An ultrasound probe hangs from a robot's force sensor in this holder. 120 a year; gel and disinfectant.

Datum: sensor face and axis, z toward the patient.
- Sensor: 62 mm across; recess 12 wide, 3 deep; four M4 on a 22 circle at 45°; 4 mm dowel at y = −25, standing out up to 7.
- Probe on the axis: waist 20 (x) by 28 (y), from z = 90 to 152, with a rib 33 wide (y) at z = 94 to 97.8, then a wider head. Its lead leaves toward −y at z = 39.
- Rubber liners, 2 mm as squeezed, lie on both flat sides of the waist.
- A loose jaw closes from +x. Its heel bears on plane x = 11.4 at y = 42 to 48; two M4 thumb screws pull it at y = 26, z = 109 and 134.
- A hand loop is bolted on at y = 46 by M4 x 30 screws, z = 22 and 54.
- Load: 40 N along the probe.

The lead leaves toward −y, so everything that carries load goes on the other side. A spine of 42 x 24 mm runs from the sensor flange to the clamp. Its middle is 34 mm off the axis, so 40 N bends it with 1.4 N m, only 0.3 MPa. The flange is 7 mm thick, and two 5 mm gussets stiffen its corner with the spine.

Flange, spine and fixed jaw are one sintered PA12 piece, since joints between them would collect gel. For the same reason the spine runs into the clamp at its full outline as far as x = 11.4. A smaller neck of 30 x 22 mm would be strong enough at 0.6 MPa, but would leave a groove round it, 0.5 mm wide and up to 2 mm deep, that can't be wiped clean. The full joint, 32.4 x 24 mm, bends at about 0.5 MPa. Beyond x = 11.4 the spine ends at z = 97.5, which leaves 0.5 mm as room for the loose jaw, and is wiped with the jaw off. The jaw's face is at x = −12, leaving 2 mm for the liner. Two fingers reach round the waist at y = −14.2 and keep the probe from slipping out toward −y. With the loose jaw off, it comes out toward +x.

Thumb screws are used daily, so their holes take metal inserts. An 11.8 mm pilot centres the holder on the sensor. The dowel stands in a slot 4.2 wide and 5.2 long, pointing at the axis: it sets the angle and doesn't fight the pilot.

The part in build123d (millimetres):

```python
"""Probe holder. Flange, spine and fixed jaw in one. The jaw takes the probe by its waist, and two fingers reach round it.
Here z counts from the robot's wrist: the sensor's face, the brief's z = 0, is at z = 102."""

import math
from collections import namedtuple
from build123d import *

SEAM = 1  # from a joint's bearing to the link that it drives
SLOT_PLAY = 0.5  # of a dowel along its slot, each way
HEAD_BEARING_Z = 66
FLANGE = 12
TOOL_CIRCLE = 50
TOOL_Z = HEAD_BEARING_Z + SEAM + FLANGE
SENSOR, SENSOR_D, SENSOR_CIRCLE = 23, 62, 22
SENSOR_PILOT, SENSOR_DOWEL = (12, 3), (4, 5)  # across and deep
HOLDER_Z, HOLDER_FLANGE = TOOL_Z + SENSOR, 7
HOLDER_PLAY = 0.2  # of its pilot in the sensor, and across the dowel's slot
SPINE_W, SPINE_Y = 42, (22, 46)
CLAMP_Z, CLAMP_W, CLAMP_Y = (200, 254), 50, (-9, 52)
KNOB_Y = 26
KNOB_Z = (211, 236)
LOOP_SCREWS = (124, 156)
PROBE_T = 20
PROBE_W = 28
LINER = 2
PITCH = {2: 0.4, 2.5: 0.45, 3: 0.5, 4: 0.7, 5: 0.8, 6: 1, 8: 1.25, 10: 1.5, 12: 1.75, 16: 1, 19: 1, 22: 1}
CLEAR = {2: 2.4, 2.5: 2.9, 3: 3.4, 4: 4.5, 5: 5.5, 6: 6.6, 8: 9, 10: 11}
REAM_ROOM = 0.5  # how much deeper a blind hole is drilled than reamed
UP = Vector(0, 0, 1)
Drilled = namedtuple("Drilled", "at way d depth thread through sink counter reamed", defaults=(0, True, 0, None, False))
Profile = namedtuple("Profile", "outside inside")


def polar(r, angle, z=0):
    return Vector(r * math.cos(math.radians(angle)), r * math.sin(math.radians(angle)), z)


def circle_of(d, count, first=0, z=0):
    return [polar(d / 2, first + 360 * k / count, z) for k in range(count)]


def block(x0, x1, y0, y1, z0, z1):
    return Solid.make_box(x1 - x0, y1 - y0, z1 - z0, Plane((x0, y0, z0)))


def plain(points, way, d, depth, **words):
    return [Drilled(Vector(p), Vector(way), d, depth, **words) for p in points]


def clear(points, way, m, depth, **words):
    return plain(points, way, CLEAR[m], depth, **words)


def cutters(holes):
    """What the drills take away. Threads are plain, at the major diameter."""
    solids = []
    for h in holes:
        end = h.depth + 0.3 * h.through
        if h.thread and not h.through:
            side = [(h.d / 2, h.thread), ((h.d - PITCH[h.d]) / 2, h.thread), ((h.d - PITCH[h.d]) / 2, end)]
        elif h.reamed and not h.through:
            side = [(h.d / 2, end), (h.d / 2 - 0.1, end), (h.d / 2 - 0.1, end + REAM_ROOM)]
            end += REAM_ROOM
        else:
            side = [(h.d / 2, end)]
        if h.sink:
            side = [(h.sink / 2 + 1, -1), (h.d / 2, (h.sink - h.d) / 2), *side]
        elif h.counter:
            side = [(h.counter[0] / 2, -0.3), (h.counter[0] / 2, h.counter[1]), (h.d / 2, h.counter[1]), *side]
        else:
            side = [(h.d / 2, -0.3), *side]
        outline = Wire.make_polygon([(r, 0, z) for r, z in [(0, side[0][1]), *side, (0, end)]])
        solids.append(Solid.revolve(Face(outline), 360, Axis.Z).moved(Location(Plane(h.at, z_dir=h.way))))
    return solids


def steps(z, *lengths):
    """Corners (r, z) of a stepped diameter that starts at z; each step is (d, the z where it ends)."""
    points = []
    for d, end in lengths:
        points += [(d / 2, z), (d / 2, end)]
        z = end
    return points


def turned_outline(profile, chamfer_size=0.4):
    """Outside and inside of a turned piece from its low end up, with a lead-in chamfer on every square outer corner."""
    low, high = profile.outside[0][1], profile.outside[-1][1]
    inside = profile.inside or [(0, low), (0, high)]
    loop, out = [Vector(*p) for p in profile.outside + inside[::-1]], []
    for k, p in enumerate(loop):
        a, b = p - loop[k - 1], loop[(k + 1) % len(loop)] - p
        size = min(chamfer_size, 0.4 * a.length, 0.4 * b.length)
        square = p.X > 0 and a.normalized().cross(b.normalized()).Z > 0.999
        out.append([(q.X, q.Y) for q in ([p - a.normalized() * size, p + b.normalized() * size] if square and size >= 0.15 else [p])])
    count = len(profile.outside)
    return sum(out[:count], []), sum(out[count:], [])[::-1]


def section_of(profile):
    outside, inside = turned_outline(profile)
    return Face(Wire.make_polygon([(r, 0, z) for r, z in outside + inside[::-1]]))


def ring(outside, bore, z0, z1):
    return Profile(steps(z0, (outside, z1)), steps(z0, (bore, z1)) if bore else [])


def rounded(corners, grow=0):
    """A flat outline through corners (x, y) or (x, y, radius), grown all round."""
    points, count = [Vector(*c[:2]) for c in corners], len(corners)
    hand = math.copysign(1, sum(points[k - 1].cross(points[k]).Z for k in range(count)))
    bends = []
    for k, (p, corner) in enumerate(zip(points, corners)):
        a, b = (p - points[k - 1]).normalized(), (points[(k + 1) % count] - p).normalized()
        p += (a + b).cross(UP) * hand * grow / (1 + a.dot(b))
        r = max(corner[2] + grow * math.copysign(1, hand * a.cross(b).Z), 0) if corner[2:] else 0
        half = math.radians(a.get_angle(b)) / 2
        bends.append((p - a * r * math.tan(half), p + (b - a).normalized() * r * (1 / math.cos(half) - 1), p + b * r * math.tan(half)) if r else (p, p, p))
    edges = []
    for k, (start, middle, end) in enumerate(bends):
        edges += [Edge.make_line(bends[k - 1][2], start)] if (start - bends[k - 1][2]).length > 1e-6 else []
        edges += [Edge.make_three_point_arc(start, middle, end)] if start != end else []
    face = Face(Wire(edges))
    return face if face.normal_at().Z > 0 else -face


def window(u0, u1, v0, v1, r):
    return [(u0, v0, r), (u1, v0, r), (u1, v1, r), (u0, v1, r)]


def prism(face, plane, z0, z1):
    return Solid.extrude(plane.offset(z0) * face, plane.z_dir * (z1 - z0))


def holder_dowel():
    return polar(TOOL_CIRCLE / 2, -90, HOLDER_Z)


JAW_X = PROBE_T / 2 + LINER


def knob_spots(x):
    return [Vector(x, KNOB_Y, z) for z in KNOB_Z]


def loop_spots(y):
    return [Vector(0, y, z) for z in LOOP_SCREWS]


def clamp_side():
    (y0, y1), (z0, z1) = CLAMP_Y, CLAMP_Z
    return rounded([(y0, z0, 3), (y1, z0, 5), (y1, z1, 24), (y0, z1, 3)])


under = HOLDER_Z + HOLDER_FLANGE
with BuildPart() as part:
    extrude(Plane.YZ.offset(-CLAMP_W / 2) * clamp_side(), CLAMP_W / 2 + JAW_X - 0.6, dir=(1, 0, 0))
    fillet(part.faces().sort_by(Axis.X)[0].edges(), 2.5)
    add(block(-JAW_X, CLAMP_W, CLAMP_Y[0] - 1, PROBE_W / 2 + 0.2, CLAMP_Z[0] - 1, CLAMP_Z[1] + 1), mode=Mode.SUBTRACT)
    back = -PROBE_W / 2 - 0.2
    finger = rounded([(-JAW_X, CLAMP_Y[0] + 1), (-JAW_X - 6, CLAMP_Y[0] + 1), (-JAW_X - 6, back - 3, 4), (JAW_X - 4, back - 3, 1), (JAW_X - 4, back, 1), (-JAW_X, back)])
    add([prism(finger, Plane.XY, z - 4, z + 4) for z in KNOB_Z])
    with BuildSketch(Plane.XZ.offset(-CLAMP_Y[1])):  # sunk field on the front
        with Locations((-6, CLAMP_Z[0] + 22)):
            RectangleRounded(26, 26, 5)
    extrude(amount=0.8, mode=Mode.SUBTRACT)
    add(prism(rounded(window(-SPINE_W / 2, SPINE_W / 2, *SPINE_Y, 6)), Plane.XY, HOLDER_Z, CLAMP_Z[0] + 1))  # into the clamp, so that no groove holds gel
    add(block(JAW_X - 0.6, SPINE_W / 2 + 1, SPINE_Y[0] - 1, SPINE_Y[1] + 1, CLAMP_Z[0] - 0.5, CLAMP_Z[0] + 2), mode=Mode.SUBTRACT)  # room for the loose jaw
    with BuildSketch(Plane.XY.offset(HOLDER_Z)):
        Circle(SENSOR_D / 2 - 1)
        with Locations((0, SPINE_Y[1] / 2 - 3)):
            Rectangle(SPINE_W, SPINE_Y[1] - 6)
    extrude(amount=HOLDER_FLANGE)
    revolve(section_of(ring(SENSOR_PILOT[0] - HOLDER_PLAY, 0, HOLDER_Z - SENSOR_PILOT[1] + 0.5, HOLDER_Z + 1)), Axis.Z)
    gusset = rounded([(-12, under - 1), (SPINE_Y[0] + 6, under - 1), (SPINE_Y[0] + 6, under + 40), (SPINE_Y[0], under + 40), (SPINE_Y[0], under + 2, 28), (-12, under + 1)])
    add([prism(gusset, Plane.YZ, x, x + 5) for x in (-SPINE_W / 2, SPINE_W / 2 - 5)])
    with BuildSketch(Plane(holder_dowel())):  # the pilot centres, and the dowel only clocks
        SlotCenterToCenter(2 * SLOT_PLAY, SENSOR_DOWEL[0] + HOLDER_PLAY, rotation=90)
    extrude(amount=HOLDER_FLANGE, mode=Mode.SUBTRACT)
    holes = clear(circle_of(SENSOR_CIRCLE, 4, 45, HOLDER_Z), UP, 4, HOLDER_FLANGE) + clear(loop_spots(SPINE_Y[0]), (0, 1, 0), 4, SPINE_Y[1] - SPINE_Y[0])
    add(cutters(holes + plain(knob_spots(JAW_X - 0.6), (-1, 0, 0), 5, 9, through=False)), mode=Mode.SUBTRACT)

result = part.part
```
